The lower bearing of a 51,000 rpm pump rotor sits in this holder, which lets the steel outer ring slide lengthwise as the shaft warms, while two rubber rings of 1.5 mm cord damp it sideways within 0.1 mm of play. It enters a 27 mm bore from below, up to a step with a 16 mm opening; measured down from that step, the 22 x 7 mm bearing lies at 3 to 10 mm under a 21.8 mm preload washer pressed to 0.65 mm, a 10.5 mm shaft passes through, and a 30 mm disc spins at 14 mm. The holder bears 25 N steadily and up to 985 N upward if air rushes in (1 bar on the 112 mm rotor), keeps the gas stream off the bearing and must come out at bearing changes; 600 a year.

Sliding decides the material: a steel ring moves in phosphor bronze without seizing, so the preload can follow the shaft's growth. The holder is turned, with a 22.02 mm bore that leaves 0.02 mm for the ring to slide.

Outside it measures 26.8 mm, 0.1 mm per side less than its seat. Two grooves, one each side of the bearing's middle, squeeze the rubber rings by 13%, which centres the holder but still lets it move. After 0.1 mm, metal stops it.

The roof is 2.35 mm thick and leaves the washer its 0.65 mm. Its 11 mm hole clears the shaft by 0.25 mm, a narrow path for gas. In an air inrush the washer goes flat and the roof passes the force to the step. Even if all of it sheared the roof at the 16 mm edge, the stress would be 985/(pi x 16 x 2.35) = 8.3 MPa.

Below the bearing, a groove 1 mm deep takes a puller.

CAD program (build123d, mm):

```python
"""Bearing holder. z runs up from the pump's base face; the step that the holder meets is at z = 41."""

from build123d import *

EDGE = 0.4
LEAD_IN, LEAD_IN_RISE = 2, 0.8  # chamfer that a seal passes
GLAND_DEPTH, GLAND_WIDTH = 0.75, 1.4  # O-ring glands, in cords
SMALL_CORD = 1.5
DAMPER_DEPTH, DAMPER_PLAY = 0.87, 0.1  # a light squeeze; vacuum grease in the play carries the bearings' heat away
LOWER = (4, 6, 11)
BEARING_W = 7
LOWER_Z = 31
SHAFT_NECK_R = 5.25
SHAFT_GAP = 0.25
HOLDER_R, HOLDER_Z, HOLDER_TOP, HOLDER_SLIDE, PULLER_W, PULLER_DEPTH = 13.5, 28, 41, 0.01, 1.5, 1
DISH = dict(outer=21.8, bore=12.3, t=0.25, free=1.15, fitted=0.65, newtons=25)  # flat before an air inrush closes the blade gaps
LOWER_TOP = LOWER_Z + BEARING_W
HOLDER_ROOF = LOWER_TOP + DISH["fitted"]
DAMPERS = (BEARING_W / 2 - 1.6, BEARING_W / 2 + 1.6)
HOLDER_OUTSIDE = [(HOLDER_R - DAMPER_PLAY - LEAD_IN_RISE, HOLDER_TOP), (HOLDER_R - DAMPER_PLAY, HOLDER_TOP - LEAD_IN), (HOLDER_R - DAMPER_PLAY, HOLDER_Z)]
HOLDER_BORE = [(LOWER[2] + EDGE, HOLDER_Z), (LOWER[2] + HOLDER_SLIDE, HOLDER_Z + EDGE), (LOWER[2] + HOLDER_SLIDE, HOLDER_ROOF),
               (SHAFT_NECK_R + SHAFT_GAP, HOLDER_ROOF), (SHAFT_NECK_R + SHAFT_GAP, HOLDER_TOP)]


def gland(inner, z, cord, depth=GLAND_DEPTH):
    return inner, inner + depth * cord, z - GLAND_WIDTH * cord / 2, z + GLAND_WIDTH * cord / 2


LOWER_GLANDS = [gland(HOLDER_R - DAMPER_DEPTH * SMALL_CORD, LOWER_Z + z, SMALL_CORD, DAMPER_DEPTH) for z in DAMPERS]
PULLER_GROOVE = LOWER[2], LOWER[2] + PULLER_DEPTH, LOWER_Z - EDGE - PULLER_W, LOWER_Z - EDGE


def turned(profile):
    with BuildPart() as part:
        with BuildSketch(Plane.XZ):
            Polygon(*dict.fromkeys(profile), align=None)
        revolve(axis=Axis.Z)
    return part.part


def ring(inner, outer, z0, z1):
    return turned([(inner, z0), (outer, z0), (outer, z1), (inner, z1)])


with BuildPart() as holder:
    add(turned(HOLDER_OUTSIDE + HOLDER_BORE))
    add([ring(*groove) for groove in (*LOWER_GLANDS, PULLER_GROOVE)], mode=Mode.SUBTRACT)

result = holder.part
```
